- Guides the poppet and check piston of a counterbalance cartridge and separates its three oil ports.
- Datum: the housing's end face. Above it, an M21 x 0.75 thread, 8 deep.
- Valve body below: 23 mm bore to 8.5; side port to 24; 18 mm bore from 24.7 to 36.5. Pilot oil arrives outside at 0 to 1.7. Seal in both bores.
- Poppet: 16.165 mm piston above, 12.485 mm rod below. Its flange rests 6 above the datum; the piston's underside is 0.8 below. Its windows move between 11 and 19 below, the vent hole of its spring chamber between 7 and 11; both open to the side port. Load oil must not pass the rod.
- Check piston: 12.485 mm head with a 15 mm rim. The rim must be caught 35.1 below, with 3.3 kN; oil leaves round the head.
- 345 bar at any port, 80 L/min, mineral oil; pilot flow damped.
- 3,000 a year.

Rod and piston run in two bores that must share an axis, so 12.5 and 16.2 mm are ground in one holding. Prehardened 42CrMo4 needs no later hardening that could distort them. The piece is turned, slotted and cross-drilled.

The nose ends in four posts, left by two crossed 8 mm slots. They guide the check piston's head, let the oil out between them and catch its rim. They are ground to length because that fixes where the rim lands. About 9 mm² of contact carries 3.3 kN, 370 MPa.

Five 6 mm holes, 141 mm² together, open into an inner ring groove 12 wide, so the poppet's windows and vent hole are open however it turns. A single 1 mm hole damps the pilot oil.

Outside, the land's groove takes a back-up ring on both sides of its O-ring, and the nose's takes one. Inside, a 1.3 mm groove holds a glide ring on an energiser, below the windows' travel so that they never cross it.

The part in OpenSCAD (millimetres):

```openscad
// Sleeve.

$fn = 96;

EPS = 0.01;
EDGE = 0.5;
LAND_D = 23;
NOSE_D = 18;
CAVITY_FIT = 0.1;
LAPPED_FIT = 0.015;
CHAMFER = 0.3;
GLAND_DEPTH = 1.2;
// glands for one back-up ring and for two
BACKED_W = 3.15;
TWO_WAY_W = 4.15;
GLIDE_DEPTH = 1.35;
GLIDE_GROOVE_W = 1.3;
HOUSING_END = -20.5;
JOINT_D = 21;
// relief area 27.7 mm2 between rod and seat, pilot area 83 mm2 between piston and rod
ROD_D = 12.5;
SEAT_D = 11;
PISTON_D = 16.2;
ROD_L = 31.3;
PISTON_L = 6.8;
ROOT_R = 0.8;
HEAD_L = 2.9;
RIM_R = 0.4;
CHECK_CONE = 140;
FOLLOW = 0.15;  // the check piston follows the poppet so far, then its rim lands on the sleeve's posts and the seat opens
SPIGOT_L = 6;
SPIGOT_RELIEF_D = 19.8;
SPIGOT_RELIEF_W = 1.3;
LAND_L = 8.5;
LAND_GLAND = -7.25;
NOSE_L = 30.1;
NOSE_GLAND = -29.1;
GLIDE_GROOVE = -23.3;
// pilot chamber and its damping orifice
UNDERCUT_D = 16.8;
UNDERCUT_W = 2;
PILOT_FLOOR = -2.1;
ORIFICE_D = 1;
// way to the side port, open however the poppet is turned
RING_D = 14.3;
RING_TOP = -7.5;
RING_W = 12;
SIDE_D = 6;
SIDE_Z = -15;
SIDE_HOLES = 5;
// two slots across the nose leave four posts
CAGE_D = 16;
SLOT_W = 8;
PISTON_TOP = ROD_L + PISTON_L;
CONE_SLOPE = 1 / tan(CHECK_CONE / 2) / 2;  // rise for each mm of diameter
SEAT_Z = HEAD_L + (ROD_D - LAPPED_FIT - SEAT_D) * CONE_SLOPE;
SLEEVE_AT = HOUSING_END;
POPPET_AT = SLEEVE_AT + SPIGOT_L - PISTON_TOP;
CHECK_AT = POPPET_AT - SEAT_Z;
SLEEVE_L = SLEEVE_AT - CHECK_AT - FOLLOW;

// Half section of a turned shape, from [diameter, z] corners.
module section(outline) {
    polygon([for (p = outline) [p[0] / 2, p[1]]]);
}

module groove(d1, d2, z, width) {
    section([[d1, z], [d2, z], [d2, z + width], [d1, z + width]]);
}

// O-ring groove in a piece that seals in this bore.
module gland(bore, z, width = BACKED_W) {
    groove(bore - 2 * GLAND_DEPTH, bore, z, width);
}

// Radial holes, evenly spaced, the first toward +x.
module cross_holes(d, z, count = 1) {
    for (i = [0 : count - 1])
        rotate([0, 0, i * 360 / count])
            translate([0, 0, z])
                rotate([0, 90, 0])
                    cylinder(d = d, h = LAND_D);
}

NOSE = NOSE_D - CAVITY_FIT;
LAND = LAND_D - CAVITY_FIT;
ORIFICE_Z = PILOT_FLOOR + UNDERCUT_W / 2;
SLEEVE_OUT = [
    [CAGE_D, -SLEEVE_L], [CAGE_D, -NOSE_L],
    [NOSE - 2 * CHAMFER, -NOSE_L], [NOSE, CHAMFER - NOSE_L], [NOSE, -LAND_L],
    [LAND - 2 * EDGE, -LAND_L], [LAND, EDGE - LAND_L], [LAND, 0]
];
SPIGOT = [
    [JOINT_D, 0],
    [JOINT_D, SPIGOT_L - (JOINT_D - SPIGOT_RELIEF_D) / 2],
    [SPIGOT_RELIEF_D, SPIGOT_L]
];
SLEEVE_IN = [
    [PISTON_D + 2 * ROOT_R, SPIGOT_L], [PISTON_D, SPIGOT_L - ROOT_R], [PISTON_D, PILOT_FLOOR],
    [ROD_D + 2 * CHAMFER, PILOT_FLOOR], [ROD_D, PILOT_FLOOR - CHAMFER]
];
POST_BEVEL = [[ROD_D, RIM_R - SLEEVE_L], [ROD_D + 2 * RIM_R, -SLEEVE_L]];
GLIDE_ROOT_D = ROD_D + 2 * GLIDE_DEPTH;

module sleeve() {
    difference() {
        rotate_extrude()
            difference() {
                section(concat(SLEEVE_OUT, SPIGOT, SLEEVE_IN, POST_BEVEL));
                gland(NOSE_D, NOSE_GLAND);
                gland(LAND_D, LAND_GLAND, TWO_WAY_W);
                groove(SPIGOT_RELIEF_D, JOINT_D + EPS, 0, SPIGOT_RELIEF_W);
                groove(PISTON_D - EPS, UNDERCUT_D, PILOT_FLOOR, UNDERCUT_W);
                groove(ROD_D - EPS, RING_D, RING_TOP - RING_W, RING_W);
                groove(ROD_D - EPS, GLIDE_ROOT_D, GLIDE_GROOVE, GLIDE_GROOVE_W);
            }
        cross_holes(SIDE_D, SIDE_Z, SIDE_HOLES);
        cross_holes(ORIFICE_D, ORIFICE_Z);
        translate([0, 0, -NOSE_L])
            mirror([0, 0, 1])
                linear_extrude(SLEEVE_L - NOSE_L + EPS) {
                    square([NOSE_D, SLOT_W], center = true);
                    square([SLOT_W, NOSE_D], center = true);
                }
    }
}

sleeve();
```
